The moving table of a bench positioning stage carries 10 kg of optics and takes 380 N along x. Datum: middle of the top face; z up. Fixtures need a 65 x 65 mm top with M4 threads at x=±27.5, y=±27.5; x=0, ±18.5, y=±18.5; x=±27.5, y=−9. Two moving rails hang with tops at z=−9.5, 60 x 7.5 x 8, inner faces y=±22.5, M3 at x=0, ±18.5, y=±27.5; the one at +y must be pushed inward for preload. Fixed rails fill y=±13 to ±21.5 up to z=−9.5. The frame stands at z=−16 inside y=±13, −18 outside y=±21.5. Ball nut: axis z=−8, flange 14 square x 3, ending flush at x=−32.5, body 10 diameter to x=−17.5, four M2 at ±5; its 6 mm screw reaches x=4.6. Stop pin: 3 x 18, x=−11.5, y=−7.5, tip z=−22.5. Switch flag: back y=−32, x=−13.5 to 5.5, top z=−3.5, M2.5 at x=−11, z=−7. 300 a year.

I keep the table as one solid block of 6061-T6, 17.5 mm thick, milled and anodised. Two channels take the rails, and the rib between them holds the nut, so no separate nut bracket adds height or error.

The −y rail seats against a shoulder with a corner undercut. The +y channel is 0.2 mm wider, and three M2 set screws through its wall push that rail inward, in line with the rail screws.

The nut's body is piloted in a 10 mm bore. Its flange recess leaves 0.85 mm of skin under the top. A 7 mm bore beyond gives the screw's end room.

Fixture threads are blind, 6 mm deep; their drill points stop about 1 mm above the guide channels. The stop pin presses into a through hole with 0.02 mm of interference. A 0.5 mm deep seat holds the switch flag level by its top edge, so one screw is enough.

The model, in CadQuery:

```python
"""Table."""

import math
import cadquery as cq

PITCH = {2: 0.4, 2.5: 0.45, 3: 0.5, 4: 0.7}
CLEARANCE = {2: 2.4, 2.5: 2.9, 3: 3.4, 4: 4.5}
COUNTERBORE = {2.5: (5, 2.8), 3: (6.5, 3.3), 4: (8, 4.5)}  # diameter, depth
DRILL_POINT = 140
MOUTH = 0.2  # countersink of a tapped hole, a side
EDGE = 0.3  # edge break and lead-in
CORNER = 0.5  # chamfer on upright corners
TRAVEL = 15
TRIP = 0.5
MIDDLE = 3.5
AXIS_Z = 22
TABLE = 65
TABLE_TOP = 30
TABLE_THICK = 17.5
CORNER_HOLES = 55
HOLE_PITCH = 18.5
SIDE_HOLE_Y = -9
PAYLOAD_DEPTH, PAYLOAD_DRILLED = 6, 7.4  # all blind, with a floor over the guides
RUNNING_GAP = 0.5  # between table and frame
ADJUST_GAP = 0.2  # behind the adjustable rail
PRELOAD_SCREW = (2, 2.5)  # thread, length
UNDERCUT = (0.4, 0.8)  # corner relief at the fixed rail's shoulder: deep, high
SCREW_ROOM = (7, 41)  # blind hole round the screw's free end: diameter, depth
STOP_PIN_AT = (-11.5, -7.5)
STOP_PIN = (3, 18)
STOP_PIN_PRESS = 0.02  # interference
RAIL_HEIGHT = 8
OUTER_WIDTH, INNER_WIDTH = 7.5, 8.5  # the inner rail has 1.5 of steel between its raceway and its counterbores
RAIL_GAP = 1
GUIDE_Y, GUIDE_Z = 22, 16.5  # centre line of the rollers
RIDGE_TOP = 14
NUT_D = 10
NUT_FLANGE, NUT_HOLES = (14, 3), 10  # ordered to drawing: the stock 24 x 16 flange would break through the table's top
NUT_RECESS, NUT_CORNER = 14.3, 2  # recess for the flange, and its corners
NUT_SEAT = (NUT_D, 13)
SWITCH_X = (-18, 17)  # sensing faces, level with the deck
DOG_X, DOG_Z, DOG_TOP = -11, 23, 26.5  # its screw; its top edge, which bears on its seat in the table
DOG_SUNK, DOG_RUNOUT = 0.5, 3  # its seat: depth, radius at the ends
HALF = TABLE / 2
TRAVEL_RANGE = (MIDDLE - TRAVEL / 2, MIDDLE + TRAVEL / 2)
RAIL_TOP = GUIDE_Z + RAIL_HEIGHT / 2
RAIL_FACE = RAIL_GAP / 2
RIDGE_Y, SHOULDER_Y = GUIDE_Y - RAIL_FACE - INNER_WIDTH, GUIDE_Y + RAIL_FACE + OUTER_WIDTH
RIB_Y, RIB_FOOT = RIDGE_Y - RUNNING_GAP, RIDGE_TOP + RUNNING_GAP
DOG_SPAN = (SWITCH_X[0] - TRAVEL_RANGE[0] + TRIP, SWITCH_X[1] - TRAVEL_RANGE[1] - TRIP)  # a limit trips as the foot's edge reaches the middle of its face
DOG_BACK = -HALF + DOG_SUNK
ROW = (-HOLE_PITCH, 0, HOLE_PITCH)
RAIL_SCREWS = [(x, s * CORNER_HOLES / 2) for s in (-1, 1) for x in ROW]
PAYLOAD_HOLES = [*[(a * CORNER_HOLES / 2, b * CORNER_HOLES / 2) for a in (-1, 1) for b in (-1, 1)], *[(x, s * HOLE_PITCH) for s in (-1, 1) for x in ROW],
                 *[(s * CORNER_HOLES / 2, SIDE_HOLE_Y) for s in (-1, 1)]]
NUT_SCREWS = [(a * NUT_HOLES / 2, b * NUT_HOLES / 2) for a in (-1, 1) for b in (-1, 1)]
THREAD_DEPTH = {"foot": 7, "inner rail": 6.5, "carrier": 5.5, "nut": 6, "retainer": 5, "motor": 6.5, "dog": 6.5, "clip": 5.5}


def point_length(d):
    return d / 2 / math.tan(math.radians(DRILL_POINT / 2))


def pilot_depth(d, depth):
    """A blind tap hole is drilled three pitches deeper than its thread."""
    return depth + 3 * PITCH[d]


def turned(corners):
    """A profile of (radius, z) corners, revolved about z."""
    return cq.Workplane("XZ").polyline(corners).close().revolve(360, (0, 0, 0), (0, 1, 0))


def tapped_hole(d, depth, blind=True, drilled=None):
    """A metric thread at its major diameter, countersunk; a blind one ends in its pilot hole."""
    r, core, pilot = d / 2, (d - PITCH[d]) / 2, drilled or pilot_depth(d, depth)
    end = [(core, -depth), (core, -pilot), (0, -pilot - point_length(2 * core))] if blind else [(0, -depth)]
    return turned([(0, 0), (r + MOUTH, 0), (r, -MOUTH), (r, -depth), *end])


def bore_seat(d, depth):
    """A flat-bottomed bore with a lead-in."""
    return turned([(0, 0), (d / 2 + EDGE, 0), (d / 2, -EDGE), (d / 2, -depth), (0, -depth)])


def places(tool, plane, points=((0, 0),)):
    """Copies of a tool at points on a plane, each pointing into the part."""
    return cq.Workplane(plane).pushPoints(points).eachpoint(lambda loc: tool.val().moved(loc), True)


seat, rib, axis = RAIL_TOP - TABLE_TOP, RIB_FOOT - TABLE_TOP, AXIS_Z - TABLE_TOP
top = cq.Plane.named("XY")

table = (
    cq.Workplane("XY")
    .box(TABLE, TABLE, TABLE_THICK, centered=(True, True, False))
    .translate((0, 0, -TABLE_THICK))
    .edges("|Z")
    .chamfer(CORNER)
    .faces(">Z")
    .edges()
    .chamfer(EDGE)
)

# Rail channels each side of the rib that holds the nut
channels = (
    cq.Workplane("YZ")
    .polyline([
        (-SHOULDER_Y, -TABLE_THICK),
        (-SHOULDER_Y, seat - UNDERCUT[1]),
        (-SHOULDER_Y - UNDERCUT[0], seat - UNDERCUT[1]),
        (-SHOULDER_Y - UNDERCUT[0], seat),
        (-GUIDE_Y - RAIL_FACE, seat),
        (-GUIDE_Y - RAIL_FACE, seat + RUNNING_GAP),
        (-RIB_Y, seat + RUNNING_GAP),
        (-RIB_Y, rib),
        (RIB_Y, rib),
        (RIB_Y, seat + RUNNING_GAP),
        (GUIDE_Y + RAIL_FACE, seat + RUNNING_GAP),
        (GUIDE_Y + RAIL_FACE, seat),
        (SHOULDER_Y + ADJUST_GAP, seat),
        (SHOULDER_Y + ADJUST_GAP, -TABLE_THICK),
    ])
    .close()
    .extrude(HALF, both=True)
)
table = table.cut(channels)
table = (
    table.faces(">Z")
    .workplane(origin=(0, 0, 0))
    .pushPoints(RAIL_SCREWS)
    .cboreHole(CLEARANCE[3], *COUNTERBORE[3])
)

# M4 payload threads
table = table.cut(places(tapped_hole(4, PAYLOAD_DEPTH, drilled=PAYLOAD_DRILLED), top, PAYLOAD_HOLES))
table = table.cut(places(bore_seat(STOP_PIN[0] - STOP_PIN_PRESS, -rib), top, [STOP_PIN_AT]))

# Recess for the nut's flange, its seat, and room for the screw
recess = (
    cq.Workplane("XY")
    .box(NUT_FLANGE[1], NUT_RECESS, axis + NUT_RECESS / 2 + TABLE_THICK, centered=(False, True, False))
    .translate((-HALF, 0, -TABLE_THICK))
    .edges("|X and >Z")
    .fillet(NUT_CORNER)
)
behind = cq.Plane(origin=(-HALF + NUT_FLANGE[1], 0, axis), xDir=(0, 0, 1), normal=(-1, 0, 0))
r, deep = SCREW_ROOM[0] / 2, SCREW_ROOM[1] - NUT_FLANGE[1]
screw_room = turned([(0, 0), (r, 0), (r, -deep), (0, -deep - point_length(2 * r))])
table = (
    table.cut(recess)
    .cut(places(bore_seat(*NUT_SEAT), behind))
    .cut(places(screw_room, behind))
    .cut(places(tapped_hole(2, THREAD_DEPTH["nut"]), behind, NUT_SCREWS))
)

# Preload screws in line with the rail screws
far = cq.Plane(origin=(0, HALF, GUIDE_Z - TABLE_TOP), xDir=(1, 0, 0), normal=(0, 1, 0))
preload = tapped_hole(PRELOAD_SCREW[0], HALF - SHOULDER_Y, blind=False)
table = table.cut(places(preload, far, [(x, 0) for x in ROW]))

# Seat for the dog; its upper wall keeps the dog level and sets the sensing gap
dog_seat = (
    cq.Workplane("XY", origin=(0, 0, DOG_TOP - TABLE_TOP))
    .center(sum(DOG_SPAN) / 2, DOG_BACK - DOG_RUNOUT)
    .slot2D(DOG_SPAN[1] - DOG_SPAN[0] + RUNNING_GAP + 2 * DOG_RUNOUT, 2 * DOG_RUNOUT)
    .extrude(-TABLE_THICK)
)
near = cq.Plane(origin=(DOG_X, DOG_BACK, DOG_Z - TABLE_TOP), xDir=(1, 0, 0), normal=(0, -1, 0))
table = table.cut(dog_seat).cut(places(tapped_hole(2.5, THREAD_DEPTH["dog"]), near))

result = table
```
